Two plates, one in front of a 20 x 20 mm beam and one behind it, form the carriage of a laser engraver. M5 axle bolts join them through three wheels. Positions are (distance sideways from the carriage's centre, height above the desk) in mm; the beam's centre is at height 107.

- Axles: (±27, 86.65). Upper wheel, on eccentrics with 7.4 mm bosses: (0, 127.35).
- The front plate carries a 48 mm wide slide guide by M3 screws at (±18.5, 82) and (±18.5, 128).
- The rear plate carries a NEMA 17 motor at (0, 85): 22 mm pilot, M3 on a 31 mm square.
- The rear plate meets two travel stops: one at height 117 to 119, 30 mm from centre; the other at height 107, 38.5 mm from centre on the opposite side.

The carriage and head weigh 10 N, a user may push the head down with 20 N, and a stop can take 47 N. We build 20,000 machines a year, so 40,000 plates.

The front plate needs guide holes and the rear one motor holes, but neither set gets in the other's way. The closest two holes, a guide hole and an axle hole, leave a web of 5.4 mm. So one piece serves both places, and one two-station die makes all 40,000.

It is stamped from 3 mm aluminium 5052-H32 and anodised. Motor and guide holes are 3.4 mm for M3, the pilot hole is 22.5 mm, the axle holes are 5.2 mm, and the upper hole is 7.5 mm so that the eccentric's boss can turn in it.

The outline is symmetrical, so the plate fits either way round. It is 38.5 mm to each side up to height 106, where the lower stop just catches the start of the rounded corner. It then steps in to 30 mm from height 117 to 134, where the upper stop bears squarely. Corners have a 3 mm radius for the die.

The model, in CadQuery:

```python
"""Carriage plate."""

import cadquery as cq

RAIL = 20
SLOT_MOUTH = 9.2
PLATE_T = 3
AXLE_HOLE = 5.2
WHEEL_D = 24
WHEEL_TREAD = 6
WHEEL_PRELOAD = 0.05  # set by the eccentrics
WHEEL_OFF = RAIL / 2 + WHEEL_D / 2 - (SLOT_MOUTH - WHEEL_TREAD) / 2 - WHEEL_PRELOAD
WHEEL_SPREAD = 27
ECC_HOLE = 7.5
MOTOR_PILOT = 22
MOTOR_HOLES = 31
MOTOR_OFF = 22
BEAM_Z = 107
PLATE_R = 3
X_MOTOR_Z = BEAM_Z - MOTOR_OFF
CARRIAGE_HALF, CARRIAGE_WIDE, CARRIAGE_TOP = 30, 38.5, 144
CARRIAGE_OUTLINE = [(26, 64), (CARRIAGE_WIDE, 79), (CARRIAGE_WIDE, BEAM_Z), (CARRIAGE_HALF, 116), (CARRIAGE_HALF, 135), (22, CARRIAGE_TOP)]
GUIDE_SCREWS = [(x, z) for x in (-18.5, 18.5) for z in (82, 128)]


def mirrored(half):
    """An outline from its right half."""
    return [*half, *[(-x, y) for x, y in reversed(half)]]


def motor_holes(z):
    return [(x * MOTOR_HOLES / 2, z + y * MOTOR_HOLES / 2) for x in (-1, 1) for y in (-1, 1)]


def motor_seat(z):
    """NEMA 17: pilot 22, M3 on a square of 31."""
    return [(0, z, MOTOR_PILOT + 0.5), *[(x, y, 3.4) for x, y in motor_holes(z)]]


CARRIAGE_HOLES = [*[(x, BEAM_Z - WHEEL_OFF, AXLE_HOLE) for x in (-WHEEL_SPREAD, WHEEL_SPREAD)], (0, BEAM_Z + WHEEL_OFF, ECC_HOLE),
                  *motor_seat(X_MOTOR_Z), *[(x, z, 3.4) for x, z in GUIDE_SCREWS]]

result = (
    cq.Workplane("XY")
    .polyline(mirrored(CARRIAGE_OUTLINE))
    .close()
    .extrude(PLATE_T)
    .edges("|Z")
    .fillet(PLATE_R)
)
for x, y, d in CARRIAGE_HOLES:
    result = result.cut(cq.Workplane("XY").center(x, y).circle(d / 2).extrude(PLATE_T))
```
